- Job: joins the gear of a robot's shoulder or base joint to the next link. Datum: the gear-side face and the joint's axis; distances run outward.
- Gear ring at 0: 110 mm outside, with an 84 x 1.5 mm O-ring in its face. Behind it are twelve M5 threads on a 100 mm circle, and two loose holes for 5 mm dowels on that circle, 15° and 195° from a thread.
- Next link's coupling face at 16 mm: sixteen V hollows, 2 mm deep, flanks 30° to the face, from 110 to 119 mm across. A 102 mm pilot, bored out to 94 mm, stands 2.5 mm toward the gear.
- A V clamp with 30° flanks grips 119 mm lips on both sides.
- A fixed lip seal runs on 113 mm, from 4 to 8 mm.
- A 28 x 4 mm shaft seal sits at the gear face; a 19 mm cable tube is held on the axis.
- Torque: 330 N m driving, 555 N m when the brake slips.
- Greased inside, dusty outside. 10,000 a year.

Torque has to cross from twelve screws to sixteen teeth within 16 mm of length. I turn the flange from 7075-T6, then mill the teeth and drill it.

At 555 N m each screw must hold 555 / 0.05 / 12 = 925 N by friction, or 6.2 kN of tension at a coefficient of 0.15. The pilot stands over the screw circle, so the heads are sunk 6 mm into a 13 mm web, with 7 mm of metal under them. The dowels only clock the parts. A rim 2 mm high centres the flange on the gear ring with 0.01 mm of play on the radius.

The teeth stand 1.5 mm beyond the coupling face, and the flat beside them lies 0.2 mm behind it, so the flanks seat first. The pilot's recess is 102.2 mm across and 3 mm deep.

A boss round the axis gives the cable tube 13.5 mm of pressed length, which keeps it straight. The 113 mm seal track is hard anodised against wear.

The model, in build123d:

```python
"""Large output flange. Its gear-side face lies at z = -72 and the next link's coupling face at z = -88, so outward is -z."""

from math import acos, cos, radians, sin, tan
from types import SimpleNamespace as Sizes
from build123d import *

WALL = 3.5
FLANK, LIP, TEETH, TOOTH, HOLLOW, PILOT = 30, 2.8, 16, 1.5, 2, 2.5  # clamped faces
RELIEF = 0.2
SPIGOT_R = 37
SPIGOT = 8
RADIAL_SCREWS = 8
RADIAL_Z = 3.85
KEY_D = 3
PLATE_FLANGE, PLATE_SPIGOT, PLATE_LIP, WAVE = 4, 3.5, 1.5, 1  # rear plate, and the fitted height of a wave spring
BOARD = 1.6
BOARD_POST = 13
BAR_REACH = 47
RING = 3
READER = 1.5
COLLAR = 4.2
SETTING = 0.5
SLIDE_RING = 1
REGISTER = 2
TUBE_BOSS = 4
CENTRED = 0.01
SLIP = 0.03
DOWEL_FIT = 0.03
CLEARANCE = {3: 3.4, 4: 4.5, 5: 5.5, 6: 6.6, 8: 8.5}
COUNTERBORE = {3: 6, 4: 7.5, 5: 9, 6: 10.5}
HEAVY = Sizes(name="Heavy", journal=12.5, hollow=10, seat=12, nose=11, rotor=14, bearing="6805", race=14.4, bearing_r=18.5, bearing_w=7, preload=60,
              seal=16, nose_seal=14, seal_w=4, tube=9.5, way=8, hub=14, shim=20, lining=21, ring_in=14.5, ring=22.5, pole=2, tracks=4, pin=30)


def joint_size(**given):
    """A joint's sizes, with the heights along its axis stacked up from the output; z points from the next link into the joint."""
    j = Sizes(**given)
    j.seal_z = j.end - SLIDE_RING * j.clamped
    j.dowels = circle_of(j.ring_circle, 2, 180 / j.ring_count)
    j.dowel_z = j.ring_z - j.screw - 1
    j.bearing_z = j.ring_z + j.ring_w
    j.brim_z = j.bearing_z + j.bearing_w
    j.web_z = j.brim_z + j.brim_w
    j.floor_z = j.web_z + j.web
    j.hub_z = j.floor_z - j.shaft.bearing_w - WAVE - j.shaft.seal_w - 2.5
    j.stack_z = j.floor_z + 1.5 + j.coil
    j.lead_z = j.stack_z + j.stack + j.coil
    j.barrel_z = j.lead_z + 1.5 + PLATE_SPIGOT
    j.plate_z = j.barrel_z + PLATE_FLANGE
    j.rear_z = j.plate_z - PLATE_LIP - j.shaft.bearing_w
    j.board_z = j.plate_z + BOARD_POST
    j.deck_z = j.board_z + BOARD
    j.boss_z = j.face - (TOOTH if j.clamped else SPIGOT - 0.4)
    j.tube_z = j.deck_z + READER + RING + COLLAR - SETTING
    j.jacks = circle_of((j.shaft.seat + j.pitch_r) / 2, 2)
    j.disc = j.r - WALL - 0.6
    j.posts = [polar(j.r - 8, angle) for angle in j.post_angles]
    j.bar = min(j.posts[0][0], BAR_REACH)
    j.heat_posts = [(x, y) for x, y, _ in j.bridges if j.shaft is HEAVY]
    j.lead, j.lead_notch = polar(*j.lead_at), 3 * j.lead_pitch + 2
    return j


def polar(r, angle):
    return r * cos(radians(angle)), r * sin(radians(angle))


def circle_of(r, count, first=0):
    return [polar(r, first + 360 * k / count) for k in range(count)]


LARGE = joint_size(
    name="Large", r=74, end=-80, face=-88, port=88, half=7, rim=54.5, slant=17.5, top=94, dome=600, apex=95, post_angles=(30, -30, 90, -90, 150, -150),
    clamped=True, lip=59.5, waist=56.5, teeth=55.2, pilot=51, mouth=47, port_wall=9, clamp_screw=(6, 25), clamp_at=65.5, clamp_seat=10,
    gear=32, gear_r=71, gear_circle=66, gear_first=15, split=58, ring_r=55, ring_circle=50, ring_count=12, pitch_r=40.6, cord=1.5, land=56.5, seal=4, dowel=24,
    ring_z=-72, ring_w=14, bearing_w=24, brim_w=4, web=10, screw=5, gear_screw=40, ring_screw=30, ring_grip=7,
    shaft=HEAVY, stator=50, gap=30, stack=30, coil=6, front_post=25, back_post=18, brake_spring=(0.7, 450),
    notch=(60, -18), tube_plug=(60, -2), tube_bus=(60, 9), port_plug=(17, -32), port_bus=(27, -14.5), motor_plug=(-41, -18), lead_at=(44, 160), lead_pitch=3,
    shunts=[(-50, -14, 90), (-41, -25, -90)], bridges=[(-53, 0, 180), (-39, -38, 0), (-24, -28, -90)], capacitors=[(x, y) for x in (-27, -12, 3) for y in (-38, -51)],
    plugs=("XT30", "XT30", "MR30"), amps=14, gauge=16, tube_slack=(24, 37), port_slack=(33, 29), motor_lead=37,
    grams=dict(stator=1290, rotor=490, ring=440, flexspline=260, generator=400, inner=900, outer=900), motor="3.3 N m, peak 8 N m", gear_limits=(281, 484, 892), rated=265, peak=330, speed=120)


def eased(points, closed=True):
    """An outline of (u, v), (u, v, chamfer) or (u, v, -radius) corners, as a list of (point, centre of the arc that ends there or None)."""
    out = []
    for k, corner in enumerate(points):
        here = Vector(corner[:2])
        if len(corner) == 2 or not closed and k in (0, len(points) - 1):
            out.append((here, None))
            continue
        back, on = ((Vector(points[n % len(points)][:2]) - here).normalized() for n in (k - 1, k + 1))
        half = acos(back.dot(on)) / 2
        leg = corner[2] if corner[2] > 0 else -corner[2] / tan(half)
        centre = None if corner[2] > 0 else here + (back + on).normalized() * leg / cos(half)
        out += [(here + back * leg, None), (here + on * leg, centre)]
    return out


def outline(points, plane=Plane.XZ):
    """The face inside an outline; on XZ it is the half section of a turned piece, as (radius, z)."""
    path, edges = eased(points), []
    for (a, _), (b, centre) in zip(path[-1:] + path, path):
        if centre is not None:
            edges.append(Edge.make_three_point_arc(a, centre + (a + b - centre * 2).normalized() * (a - centre).length, b))
        elif (a - b).length > 1e-6:
            edges.append(Edge.make_line(a, b))
    return plane * Face(Wire(edges))


def ring_section(inner, outer, low, high, edge=0):
    return [(r, z, edge) if edge else (r, z) for r, z in ((inner, low), (outer, low), (outer, high), (inner, high))]


def shifted(points, zero, way=1):
    return [(p[0], zero + way * p[1], *p[2:]) for p in points]


def drill(points, d, start, end, plane=Plane.XY):
    """Holes square to a plane, between two heights above it."""
    with Locations(plane.offset((start + end) / 2)), Locations(*points):
        Cylinder(d / 2, abs(end - start), mode=Mode.SUBTRACT)


def lip_section(j):
    """From the coupling face, at 0, over the clamp's flank to the waist."""
    return [(j.lip, 0), (j.lip, LIP), (j.waist, LIP + (j.lip - j.waist) * tan(radians(FLANK)))]


def toothed_section(j):
    """The pilot's recess, the ridge that the teeth are milled from, and the lip."""
    return [(j.pilot + 0.1, PILOT + 0.5), (j.pilot + 0.1, RELIEF, 0.6), (j.teeth, RELIEF), (j.teeth, -TOOTH), (j.lip, -TOOTH), *lip_section(j)[1:]]


def cut_teeth(j, face):
    """Leaves V teeth of the ridge; face is the coupling face, its z pointing into the metal."""
    root, crest = ((HOLLOW + h) / tan(radians(FLANK)) for h in (RELIEF, -TOOTH))
    tooth = Solid.extrude(outline([(-root, RELIEF), (-crest, -TOOTH), (crest, -TOOTH), (root, RELIEF)], Plane.YZ.offset(j.teeth - 2)), (10, 0, 0))
    ridge = Solid.revolve(outline(ring_section(j.teeth - 0.1, j.lip + 1, -TOOTH, RELIEF)), 360, Axis.Z)
    add([face * gap for gap in ridge.cut(*[tooth.rotate(Axis.Z, 360 * k / TEETH) for k in range(TEETH)]).solids()], mode=Mode.SUBTRACT)


def radial_plane(face, angle, z):
    """Its z points outward from the face's axis."""
    return Plane(face.location * Rot(0, 0, angle) * Pos(0, 0, z) * Rot(0, 90, 0))


def radial_planes(face, z=RADIAL_Z):
    """A plane for each radial screw of a flange without a V clamp; this one has none."""
    return [radial_plane(face, 360 * (k + 0.5) / RADIAL_SCREWS, z) for k in range(RADIAL_SCREWS)]


def cut_radial_threads(face, key):
    for plane in radial_planes(face):
        drill([(0, 0)], 3, SPIGOT_R - 7.5, SPIGOT_R + 1, plane)
    drill([(0, 0)], KEY_D - DOWEL_FIT, SPIGOT_R - 7.5, SPIGOT_R + 1, radial_plane(face, key, RADIAL_Z))


def downward(z):
    return Plane(origin=(0, 0, z), x_dir=(1, 0, 0), z_dir=(0, 0, -1))


def recess_z(j):
    """The floor of the output flange's recess, round the cable tube's boss."""
    return j.face + PILOT + 0.5 if j.clamped else j.ring_z - j.ring_grip - 2


def flange_recess_section(j):
    """From the boss outward, to the ridge of the teeth or to the spigot."""
    boss = j.shaft.tube + TUBE_BOSS
    outer = shifted(toothed_section(j)[:4], j.face) if j.clamped else [(30.5, recess_z(j)), (30.5, j.boss_z)]
    return [(boss, j.boss_z), (boss, recess_z(j)), *outer]


def output_flange_section(j):
    s = j.shaft
    inside = [*shifted([(j.land, REGISTER, 0.6), (j.ring_r + CENTRED, REGISTER, 0.3), (j.ring_r + CENTRED, 0),
                        (s.nose_seal, 0, 0.3), (s.nose_seal, -s.seal_w), (s.tube, -s.seal_w)], j.ring_z), (s.tube, j.boss_z, 0.4)]
    if j.clamped:
        return shifted(toothed_section(j)[4:] + [(j.waist, j.half), (j.land, j.half)] * (j.land > j.waist), j.face) + inside
    spigot, rim = SPIGOT_R - SLIP, j.r - 0.2
    return [(spigot, j.boss_z, 0.5), (spigot, j.face), (rim, j.face), (rim, j.face + 1), (j.land, j.face + 1), *inside]


j = LARGE

with BuildPart() as piece:
    revolve(outline(output_flange_section(j)), Axis.Z)
    revolve(outline(flange_recess_section(j)), Axis.Z, mode=Mode.SUBTRACT)
    screws = circle_of(j.ring_circle, j.ring_count)
    drill(screws, CLEARANCE[j.screw], j.ring_z - j.ring_grip, j.ring_z)
    drill(screws, COUNTERBORE[j.screw], j.face - SPIGOT, j.ring_z - j.ring_grip)
    drill(j.dowels, j.screw - DOWEL_FIT, j.dowel_z - 1, j.ring_z)
    if j.clamped:
        cut_teeth(j, Plane.XY.offset(j.face))
    else:
        cut_radial_threads(downward(j.face), 0)

result = piece.part
```
